Please design the arm of a desk's hand crank. It joins an 8 mm hexagon steel shaft to a grip whose axis runs parallel, 105 mm away, on the other side of the arm. The grip turns on a bought shoulder screw with an M6 thread 11 mm long, under a 3 mm washer of 17 mm diameter. When the crank is parked, the arm's shaft end enters a round cup 23 mm across and 6 mm deep and rests on its floor; the rest of the arm must stay clear of the cup's rim. The shaft must not pull out when the user draws the crank from the desk. Normal effort is under 30 N, but someone may lean 150 N on the grip at the end of travel, about 41 mm in front of the arm. It is in plain sight and handled daily. 20,000 a year.

A visible lever with a boss at one end suits die casting, here in aluminium A380 with a powder coat. The arm is 18 mm wide and 9 thick, with rounded front edges. Its back is hollowed 5 mm deep, which keeps the sections near 4 mm.

Beside the hub 150 N bends it with about 14.4 N m, or 33 MPa at a section modulus of 440 mm³. Acting 45 mm from the middle of the arm's thickness, it also twists the open section with 6.8 N m, about 46 MPa. Together that is about 86 MPa, which this alloy bears.

The hub is 18 mm across and stands 7 mm behind the arm, so it bottoms in the 6 mm cup with 1 mm to spare at the rim. Its socket is cast as a round pilot and broached to 8.1 mm across flats, 11 mm deep. An M4 grub screw on the side away from the grip holds the shaft.

At the other end the metal stays solid. The M6 thread goes through all 9 mm, and 8 mm of the shoulder screw's thread engages after the washer.

The model, in CadQuery:

```python
"""Crank arm."""

import math

import cadquery as cq

POINT = 0.3
M4 = 4
M6 = 6
HEX = 8
SOCKET = 8.1
CRANK_R = 105
ARM_W = 18
ARM_T = 9
ARM_EDGE = 2.5
ARM_WALL, ARM_HUB, ARM_FLOOR, ARM_GRUB = 4, 16, 5, 12


def make_arm_casting():  # face on z = 0, hub toward +z, grip at +y
    arm = (
        cq.Workplane("XY", origin=(0, CRANK_R / 2, ARM_T))
        .slot2D(CRANK_R + ARM_W, ARM_W, 90)
        .extrude(-ARM_T, taper=1.5)
        .faces("<Z")
        .edges()
        .fillet(ARM_EDGE)
    )
    width = ARM_W - 2 * ARM_WALL
    hollow = (  # hollow back
        cq.Workplane("XY", origin=(0, CRANK_R / 2, ARM_T))
        .slot2D(CRANK_R - 2 * (ARM_W - ARM_WALL) + width, width, 90)
        .extrude(ARM_WALL - ARM_T, taper=4)
    )
    arm = arm.cut(hollow).faces("|Z").faces(">Z[-2]").edges().fillet(1)
    hub = (
        cq.Workplane("XY", origin=(0, 0, ARM_T))
        .circle(ARM_W / 2)
        .extrude(ARM_HUB - ARM_T, taper=2)
    )
    return arm.union(hub)


socket = (
    cq.Workplane("XY", origin=(0, 0, ARM_FLOOR))
    .polygon(6, SOCKET / math.cos(math.pi / 6))
    .extrude(ARM_HUB)
)
drill_point = cq.Workplane(
    obj=cq.Solid.makeCone(
        HEX / 2, 0, POINT * HEX, cq.Vector(0, 0, ARM_FLOOR), cq.Vector(0, 0, -1)
    )
)
grip_hole = cq.Workplane("XY").center(0, CRANK_R).circle(M6 / 2).extrude(ARM_HUB)
grub_hole = (
    cq.Workplane("XZ", origin=(0, 0, ARM_GRUB)).circle(M4 / 2).extrude(ARM_W)
)

result = (
    make_arm_casting()
    .cut(socket)
    .cut(drill_point)
    .cut(grip_hole)
    .cut(grub_hole)
)
```
